Along each side of a robot's floor runs a beam that ties its equipment cage to the frame and carries half of a 350 kg battery, whose seats lie 40 mm above the floor. Lengthwise from the beam's middle, M10 bolts from above reach the frame at -790, -230, 230 and 790 mm, the only places where it is supported. The battery is held by M10 screws at -708, -380, -52 and 276, with no access from below, and brings 1.3 kN at each in a 3 g bump. Posts 40 mm square stand at -840, 340 and 840; the middle one presses with 3.6 kN in the same bump. We build 300 of these a year, for damp surroundings.

The seat height gives a 40 mm section. I choose square tube 40 x 40 x 4 in S355, sawn to 1,720 mm so that it ends flush with the outer posts.

The worst place is under the middle post, 110 mm from a support in a span of 560. Post and nearest battery seat together bend the tube by about 0.37 kN m. On a section modulus of about 5,800 mm³ that is 63 MPa, so strength isn't what sets the wall. The threads do: the battery's screws need blind rivet nuts, and 4 mm holds their countersunk heads. Their holes are 13 mm, in the top wall only.

The frame bolts pass right through, and would squash an empty tube as they are tightened. Their holes are therefore 16 mm, to take welded-in sleeves, and have 2 mm chamfers at both faces so that the weld can be dressed flush where the floor and the bolt's head bear. All holes are drilled in a jig.

CAD program (build123d, mm):

```python
"""Sill."""

from build123d import *

def grid(xs, ys, z=0):
    return [(x, y, z) for x in xs for y in ys]


def row(count, pitch, middle=0):
    return [middle + pitch * (k - (count - 1) / 2) for k in range(count)]


Z = Vector(0, 0, 1)
ON_BASE = (Align.CENTER, Align.CENTER, Align.MIN)
RIVET_NUT, RIVET_HEAD = {8: (11, 19, 8), 10: (13, 22.5, 10)}, 1.5  # countersunk blind rivet nuts: hole, length before setting, thread
WELD_CHAMFER = 2
TUBE = 40
CROSS_X = (-790, -230, 230, 790)
RAIL_L = 1720
SILL_WALL = 4
SILL_SLEEVE = 16
BEARER_X = row(4, 328, -216)


def at(point, up=Z, along=None):
    """A place with its z axis along up and its x axis along along."""
    return Location(Plane(point, x_dir=along, z_dir=up))


def holes(d, starts, way, depth, mode=Mode.SUBTRACT):
    """Round holes in the part that is being built."""
    with Locations(*[at(start, way) for start in starts]):
        Cylinder(d / 2, depth, align=ON_BASE, mode=mode)


def sleeve_holes(d, starts, way, depth):
    """Holes right through a tube, chamfered on both sides for a weld that is dressed flush."""
    holes(d, starts, way, depth)
    with Locations(*[place for start in starts for place in (at(start, way), at(Vector(start) + way * depth, -way))]):
        Cone(d / 2 + WELD_CHAMFER, d / 2, WELD_CHAMFER, align=ON_BASE, mode=Mode.SUBTRACT)


def rivet_holes(d, starts, way, wall):
    r = RIVET_NUT[d][0] / 2
    holes(2 * r, starts, way, wall)
    with Locations(*[at(start, way) for start in starts]):
        Cone(r + RIVET_HEAD, r, RIVET_HEAD, align=ON_BASE, mode=Mode.SUBTRACT)


def box_tube(length, width, height, wall):
    """A length of hollow section along x, about the origin, in the part that is being built."""
    with BuildSketch(Plane.YZ) as section:
        RectangleRounded(width, height, 1.5 * wall)
        RectangleRounded(width - 2 * wall, height - 2 * wall, 0.5 * wall, mode=Mode.SUBTRACT)
    extrude(section.sketch, length / 2, both=True)


with BuildPart() as sill:
    box_tube(RAIL_L, TUBE, TUBE, SILL_WALL)
    sleeve_holes(SILL_SLEEVE, grid(CROSS_X, [0], TUBE / 2), -Z, TUBE)
    rivet_holes(10, grid(BEARER_X, [0], TUBE / 2), -Z, SILL_WALL)

result = sill.part
```
